- A robot wheel, 100 mm across, is built from two equal rings of nine rollers, back to back. This part is the inner half of a ring, and its back lies flat against an identical part.
- **Datum:** wheel axis and the ring's split plane; angles from a roller's middle.
- **Back face:** 10 mm from the split plane. The two rings must sit with their rollers staggered by 20°, and assemblers should be unable to get this wrong.
- **Rollers:** every 40° at 40.5 mm radius, axes tangent in the split plane; 19 mm across, 20 mm long over a 5 mm tube, on fixed 3 × 26 mm steel pins.
- **Outer half:** nine pegs, 2 mm across and 1.6 mm long, at 45.4 mm radius, midway between rollers.
- **Bolts on a 48 mm circle:** M4 through bolts every 60° from 0°. M4 cap screws at 30°, 150° and 270° close the ring; their heads, 7 mm across and 4 mm high, lie on this side.
- **Load:** 38 N on one roller. 8,000 a year.

Two of these meet face to face, so nothing but locating features may stand proud of the back. I mould it in PA6-GF30, which suits the volume and the many small details.

- **Screw heads:** three pockets, 7.6 mm across and 4.7 mm deep, sink them 0.7 mm below the face.
- **Stagger:** three 2 mm pegs stand on the back at 18.6 mm radius, with three 2.3 mm holes placed as their mirror image. Turned over, an identical shell accepts them only when the rollers are staggered.
- **Rollers:** pockets 20.4 mm wide give 0.4 mm of end play. Half-round seats nip each pin by 0.06 mm, and coned ends centre it.
- **Outer half:** nine holes, 2.3 mm across and 1.9 mm deep, receive its pegs.
- **Coring:** a solid 10 mm boss would sink and warp as it cools. I core it from the split side, leaving a 2.6 mm back wall, 2 mm ribs and a sleeve round each bolt hole.

The part in build123d (millimetres):

```python
"""Back shell."""

from math import hypot, radians, sin, tan
from build123d import *

WHEEL_D = 100
M4_HOLE = 4.4
ROLLERS = 9
ROLLER_D = 19
TUBE_D = 5
PIN_D, PIN_L, PIN_NIP = 3, 26, 0.06  # ISO 2338 dowel, nipped between the shells
SEAT_CONE, POCKET_LEAD_IN = 1, 0.3  # they centre pin and tube as a roller is laid in
ROW_PITCH = 20
TOOTH_W = 11
TOOTH_R, TOOTH_CORNER_R, TOOTH_EDGE_R = 48, 1.2, 0.6
POCKET_W, POCKET_FLOOR, POCKET_CORNER_R = 20.4, 30.5, 2
RECESS_RIM, RECESS_DEPTH = 1.5, 1.5
WHEEL_BOSS_D, WHEEL_BORE, BOLT_PCD, WHEEL_HOLES = 59, 28, 48, 12
HEAD_POCKET_D, HEAD_POCKET_DEPTH = 7.6, 4.7  # for ISO 4762 M4 heads
CARRIER_SCREWS = (90, 210, 330)
DRAFT = 1
CORE_DRAFT = 0.6
WALL = 2.6
RIB = 2
TOOTH_PEG_R, BACK_PEG_R, BACK_PEG_ANGLE, PEG_D, PEG_L, PEG_PLAY, PEG_CHAMFER = 45.4, 18.6, 15, 2, 1.6, 0.3, 0.3
PIN_R = (WHEEL_D - ROLLER_D) / 2
PITCH = 360 / ROLLERS
BACK_H = ROW_PITCH / 2
UP = (Align.CENTER, Align.CENTER, Align.MIN)
DOWN = (Align.CENTER, Align.CENTER, Align.MAX)


def shell_body(height):
    """A shell's outer form: nine recessed teeth round a boss."""
    apex = (POCKET_W / 2 + RECESS_RIM) / sin(radians(PITCH / 2))
    length = TOOTH_R - RECESS_RIM - apex
    half = length * tan(radians(PITCH / 2))
    with BuildSketch() as recess:
        Polygon((0, 0), (length, -half), (length, half), align=None)
        fillet(recess.vertices(), TOOTH_EDGE_R)
    with BuildPart() as body:
        with BuildSketch() as star:
            Circle(TOOTH_R)
            with PolarLocations(POCKET_FLOOR + WHEEL_D / 4, ROLLERS):
                RectangleRounded(WHEEL_D / 2, POCKET_W, POCKET_CORNER_R, mode=Mode.SUBTRACT)
            fillet([v for v in star.vertices() if hypot(v.X, v.Y) > PIN_R], TOOTH_CORNER_R)
        extrude(amount=TOOTH_W / 2, taper=DRAFT)
        fillet(body.faces().sort_by(Axis.Z)[-1].edges(), TOOTH_EDGE_R)
        with BuildSketch(Plane.XY.offset(TOOTH_W / 2)):
            with PolarLocations(apex, ROLLERS, PITCH / 2):
                add(recess.sketch)
        extrude(amount=-RECESS_DEPTH, taper=2 * DRAFT, mode=Mode.SUBTRACT)
        with BuildSketch(Plane.XY.offset(TOOTH_W / 2)):
            Circle(WHEEL_BOSS_D / 2)
        extrude(amount=height - TOOTH_W / 2, taper=DRAFT)
        fillet(body.faces().sort_by(Axis.Z)[-1].edges(), TOOTH_EDGE_R)
    return body.part


def pin_seat():
    """The room of one pin, along y, with a cone at each end."""
    with BuildPart() as seat:
        Cylinder((PIN_D - PIN_NIP) / 2, PIN_L + 2 * SEAT_CONE, rotation=(90, 0, 0))
        chamfer(seat.edges().filter_by(GeomType.CIRCLE), SEAT_CONE)
    return seat.part


def shell_hollows(height, coring):
    """What both shells have from the split face: bore, bolt holes, pin seats with their lead-ins, and coring."""
    growth, seat = height * tan(radians(CORE_DRAFT)), pin_seat()
    with BuildPart() as hollows:
        with BuildSketch():
            Circle(WHEEL_BORE / 2 + growth)
            with PolarLocations(BOLT_PCD / 2, WHEEL_HOLES):
                Circle(M4_HOLE / 2 + growth)
        extrude(amount=height, taper=CORE_DRAFT)
        with PolarLocations(POCKET_FLOOR, ROLLERS, PITCH / 2):
            Cylinder(RIB / 2, TOOTH_W / 2 - WALL, align=UP)
        with PolarLocations(PIN_R, ROLLERS):
            add(seat)
        with BuildSketch():
            with PolarLocations(PIN_R, ROLLERS):
                Rectangle(TUBE_D + 4 * POCKET_LEAD_IN, POCKET_W + 2 * POCKET_LEAD_IN)
        extrude(amount=2 * POCKET_LEAD_IN, taper=45)
        with BuildSketch():
            add(coring)
        extrude(amount=height - WALL, taper=CORE_DRAFT)
    return hollows.part


def back_shell_outside():
    """The back shell before it is hollowed. Its pegs enter its twin's holes only with the rows staggered."""
    body = shell_body(BACK_H)
    with BuildPart() as shell:
        add(body)
        with BuildSketch(Plane.XY.offset(BACK_H - HEAD_POCKET_DEPTH)):
            with PolarLocations(BOLT_PCD / 2, 3, -CARRIER_SCREWS[0]):
                Circle(HEAD_POCKET_D / 2)
        extrude(amount=HEAD_POCKET_DEPTH, taper=-DRAFT, mode=Mode.SUBTRACT)
        with Locations((0, 0, BACK_H)):
            with PolarLocations(BACK_PEG_R, 3, BACK_PEG_ANGLE):
                Cylinder(PEG_D / 2, PEG_L, align=UP)
            with PolarLocations(BACK_PEG_R, 3, 180 - BACK_PEG_ANGLE):
                Cylinder((PEG_D + PEG_PLAY) / 2, WALL, align=DOWN, mode=Mode.SUBTRACT)
        chamfer(shell.edges().group_by(Axis.Z)[-1], PEG_CHAMFER)
    return shell.part


with BuildSketch() as coring:
    Circle(WHEEL_BOSS_D / 2 - RIB)
    Circle(WHEEL_BORE / 2 + RIB, mode=Mode.SUBTRACT)
    with PolarLocations(BOLT_PCD / 2, WHEEL_HOLES):
        Circle(M4_HOLE / 2 + RIB, mode=Mode.SUBTRACT)
        Rectangle(BOLT_PCD / 2, RIB, mode=Mode.SUBTRACT)
    with PolarLocations(BOLT_PCD / 2, 3, -CARRIER_SCREWS[0]):
        Circle(HEAD_POCKET_D / 2 + RIB, mode=Mode.SUBTRACT)
outside, hollows = back_shell_outside(), shell_hollows(BACK_H, coring.sketch)
with BuildPart() as shell:
    add(outside)
    add(hollows, mode=Mode.SUBTRACT)
    with PolarLocations(TOOTH_PEG_R, ROLLERS, PITCH / 2):
        Cylinder((PEG_D + PEG_PLAY) / 2, PEG_L + PEG_CHAMFER, align=UP, mode=Mode.SUBTRACT)

result = shell.part
```
